A robot's base stands on a machine table and is open underneath. This part closes the opening against coolant, and comes off for work on the motor and cables inside. It lies in a recess 4 mm deep, whose outline joins R30.3 at (-37, ±42), R20.3 at (38, ±52) and R7.3 at (69, ±49), measured from the base's vertical axis. Ten M3 threads in the recess's floor lie at (-62, ±23), (-36, ±56.5), (4, ±66.8), (42, ±66.8) and (70.5, ±36), and a gasket there is squeezed to 0.8 mm. Nothing may stand below the foot, or the robot would rock. It carries no load but the gasket's; 3,000 are made a year.

A flat plate does this job, and 3,000 a year is too few for a stamping tool, so it is cut by laser. I choose mild steel S235: the base stands still, so mass matters little, and steel bends a third as much as aluminium between the screws, which are up to 72 mm apart.

The recess leaves 4 - 0.8 = 3.2 mm above the table. A 3 mm plate stays 0.2 mm clear of it. The screw heads must not stand out either, so the ten holes are countersunk from below, 1.8 mm deep, which leaves 1.2 mm of straight hole.

The outline follows the recess with 0.3 mm of play all round, enough for the paint. Black paint protects the steel, which will stand in coolant.

The part in build123d (millimetres):

```python
"""Bottom plate."""

import math
from collections import namedtuple
from build123d import *

def slope(degrees):
    return math.tan(math.radians(degrees))


def disc(at, d):
    return [(*at, d / 2)]


DRAFT = 1
LEAD_IN = 0.5
EDGE_BREAK = 0.3  # on cut edges that a hand meets
PITCH = {3: 0.5, 4: 0.7, 5: 0.8, 10: 1, 12: 1}  # ISO metric; M10 and M12 are fine threads
CLEARANCE = {3: 3.4, 4: 4.5, 5: 5.5}
BOTTOM_PLATE = [(-37, -42, 30), (38, -52, 20), (69, -49, 7), (69, 49, 7), (38, 52, 20), (-37, 42, 30)]
BOTTOM_SCREWS = [(x, way * y) for x, y in ((-62, 23), (-36, 56.5), (4, 66.8), (42, 66.8), (70.5, 36)) for way in (-1, 1)]
BOTTOM_THICK = 3


def point(axis, u, v, w):
    """u and v across an axis, w along it."""
    return Vector(*{"x": (w, u, v), "y": (u, w, v), "z": (u, v, w)}[axis])


def bends(rounds, inset=0):
    """For each round of an outline: its centre, its radius, and the first, middle and last point of its arc."""
    rounds = [(u, v, r - inset if r else 0) for u, v, r in rounds]
    headings = [math.atan2(b[1] - a[1], b[0] - a[0]) + math.asin((a[2] - b[2]) / math.dist(a[:2], b[:2]))
                for a, b in zip(rounds, rounds[1:] + rounds[:1])]
    for k, (u, v, r) in enumerate(rounds):
        come, go = headings[k - 1], headings[k]
        turn = (go - come) % math.tau if r >= 0 else -((come - go) % math.tau)
        yield (u, v), r, [(u + r * math.sin(h), v - r * math.cos(h)) for h in (come, come + turn / 2, go)]


def outline(rounds, axis="z", level=0, inset=0):
    """The closed wire of an outline, at a level along an axis."""
    if len(rounds) == 1:
        u, v, r = rounds[0]
        return Wire.make_circle(r - inset, Plane(point(axis, u, v, level), point(axis, 1, 0, 0), point(axis, 0, 0, 1)))
    arcs = [(r, [point(axis, *p, level) for p in ends]) for _, r, ends in bends(rounds, inset)]
    edges = []
    for (r, ends), (_, following) in zip(arcs, arcs[1:] + arcs[:1]):
        edges += [Edge.make_three_point_arc(*ends)] if r else []
        edges.append(Edge.make_line(ends[2], following[0]))
    return Wire(edges)


def drafted(rounds, axis, start, end, draft=DRAFT, inset=0):
    """An outline drawn from start to end along an axis; it shrinks on the way by the draft, or grows if that is negative."""
    if not draft:
        return Solid.extrude(Face(outline(rounds, axis, start, inset)), point(axis, 0, 0, end - start))
    shrink = abs(end - start) * slope(draft)
    return Solid.make_loft([outline(rounds, axis, start, inset), outline(rounds, axis, end, inset + shrink)], ruled=True)


def peg(at, d, axis, start, end, draft=DRAFT):
    return drafted(disc(at, d), axis, start, end, draft)


def prism(corners, axis, start, end):
    return drafted([(u, v, 0) for u, v in corners], axis, start, end, 0)


def slab(axis, start, end):
    """All that lies between two levels."""
    return prism([(-700, -700), (700, -700), (700, 700), (-700, 700)], axis, start, end)


Skim = namedtuple("Skim", "note level path")
Pocket = namedtuple("Pocket", "note outlines floor")
Undercut = namedtuple("Undercut", "note at d level bore width", defaults=[3])  # cut from within a bore
Seat = namedtuple("Seat", "note at d top bottom in_line", defaults=[False])  # IT7, with a lead-in; in_line: bored through the seat opposite
FarLead = namedtuple("FarLead", "note at d level")  # a lead-in at a bore's far end, cut from within the bore
Drill = namedtuple("Drill", "note points d top depth jig", defaults=[False])
Ream = namedtuple("Ream", "note points d top depth")
Sink = namedtuple("Sink", "note points m top depth")  # clearance hole with the countersink of ISO 10642
Tap = namedtuple("Tap", "note points m top depth jig", defaults=[False])  # jig: out of the mill's reach
Mouth = namedtuple("Mouth", "note points d top jig", defaults=[False])  # the broken edge of a hole
Break = namedtuple("Break", "note runs level fall", defaults=[0])
OUTSIDE = 200


def sign_of(side):
    return 1 if side[0] == "+" else -1


def spun(profile, side="+z", at=(0, 0), level=0):
    """A profile of (radius, height) revolved about a line along an axis."""
    solid = Solid.revolve(Face(Wire.make_polygon([(r, 0, h) for r, h in profile])), 360, Axis.Z)
    return Plane(point(side[1], *at, level), point(side[1], 1, 0, 0), point(side[1], 0, 0, sign_of(side))).location * solid


def drill_point(d, depth):
    return [(d / 2, -depth), (0, -depth - d / 2 * slope(31))]


def tap_drill(tap):
    """Diameter and full depth of the hole before it is tapped."""
    return round(tap.m - PITCH[tap.m], 2), tap.depth + 2 * PITCH[tap.m]


def removed(side, cut):
    """The solids that a feature takes away."""
    axis, up = side[1], sign_of(side)
    match cut:
        case Skim():
            return [slab(axis, cut.level, cut.level + up * OUTSIDE)]
        case Pocket():
            return [drafted(rounds, axis, cut.floor, cut.floor + up * OUTSIDE, 0) for rounds in cut.outlines]
        case Undercut():
            return [peg(cut.at, cut.d, axis, cut.level, cut.level - up * cut.width, 0)]
        case Seat():
            r, depth = cut.d / 2, abs(cut.top - cut.bottom)
            return [spun([(0, 0.6), (r + LEAD_IN + 0.6, 0.6), (r, -LEAD_IN), (r, -depth), (0, -depth)], side, cut.at, cut.top)]
        case FarLead():
            r = cut.d / 2 + LEAD_IN
            return [spun([(0, -0.1), (r + 0.1, -0.1), (r - 1, 1), (0, 1)], side, cut.at, cut.level)]
        case Break():  # an edge broken on the mill, and left out of the solid
            return []
        case Mouth():
            r = cut.d / 2 + EDGE_BREAK
            profile = [(0, 0.1), (r + 0.1, 0.1), (0, -r)]
        case Drill() | Ream():
            profile = [(0, 0.6), (cut.d / 2, 0.6), *drill_point(cut.d, cut.depth)]
        case Sink():
            hole, head = CLEARANCE[cut.m], 2.24 * cut.m + 0.2
            profile = [(0, 0.1), (head / 2 + 0.1, 0.1), (hole / 2, (hole - head) / 2), *drill_point(hole, cut.depth)]
        case Tap():
            core, depth = tap_drill(cut)
            profile = [(0, 0.6), (cut.m / 2, 0.6), (cut.m / 2, -cut.depth), (core / 2, -cut.depth), *drill_point(core, depth)]
    return [spun(profile, side, at, cut.top) for at in cut.points]


def machine(cuts):
    """Takes a list of features, side by side, out of the part being built."""
    for side, features in cuts.items():
        add([solid for cut in features for solid in removed(side, cut)], mode=Mode.SUBTRACT)


def flat_face(edge, windows):
    with BuildSketch() as blank:
        add(Face(outline(edge)))
        for rounds in windows:
            add(Face(outline(rounds)), mode=Mode.SUBTRACT)
    return blank.sketch


Plate = namedtuple("Plate", "edge windows thick cuts")
FLOOR_PLATE = Plate(BOTTOM_PLATE, [], BOTTOM_THICK, {"-z": [Sink("screw holes", BOTTOM_SCREWS, 3, 0, BOTTOM_THICK + 0.3)]})
plate = FLOOR_PLATE

with BuildPart() as piece:
    extrude(flat_face(plate.edge, plate.windows), amount=plate.thick, dir=(0, 0, 1))
    machine(plate.cuts)

result = piece.part
```
